- This part keeps a strong ring of magnets from sticking to a steel bench. The pull must stay under 10 N.
- Datum: the part's bench-side face at z = 0, on the drum axis. The bench is 3 mm below it.
- Magnets: sixteen bars between radius 57 and 83, with their lower ends at z = 11.
- It sits in a recess of the aluminium base plate, 227 outside and 83 inside, with its ceiling at z = 4.
- Sixteen M4 countersunk screws (90°, heads 9 mm) pass through it on a 180 mm circle, every 22.5°, and must not stand proud.
- Four 20 mm stick-on feet sit at radius 102, midway between screws.
- A drain opens in the middle, so the underside gets wet with water and ethanol.
- 300 a year.

Only a magnetic material can catch the flux before the bench does, so this is mild steel. It fills the recess: 226 mm outside, 84 mm inside and 4 mm thick, with 0.5 mm of play all round. I estimate about 1.6 T in the steel at that thickness and 5 N of pull on the bench, both still to be measured.

A flat ring needs no tooling if it is laser cut. The sixteen holes are then drilled at 4.5 mm and countersunk to 9.4 mm, which puts the 9 mm heads 0.2 mm below the face. The countersink is 2.45 mm deep, so 1.55 mm of straight hole remains above it. Zinc plating protects the steel from drips, and the plain face between the screws takes the feet.

CAD program (build123d, mm):

```python
"""Shield."""

from build123d import *

SHIELD_D = 226
SHIELD_BORE = 84
SHIELD_T = 4
SCREWS, SCREW_R = 16, 90
BASE_CLEAR = 4.5
CSK_D = 9.4
SCREW_PLACES = PolarLocations(SCREW_R, SCREWS).locations
UP = (Align.CENTER, Align.CENTER, Align.MIN)

with BuildPart() as shield:
    Cylinder(SHIELD_D / 2, SHIELD_T, align=UP)
    Hole(SHIELD_BORE / 2)
    with Locations(Rot(X=180)):
        with Locations(SCREW_PLACES):
            CounterSinkHole(BASE_CLEAR / 2, CSK_D / 2, counter_sink_angle=90)

result = shield.part
```
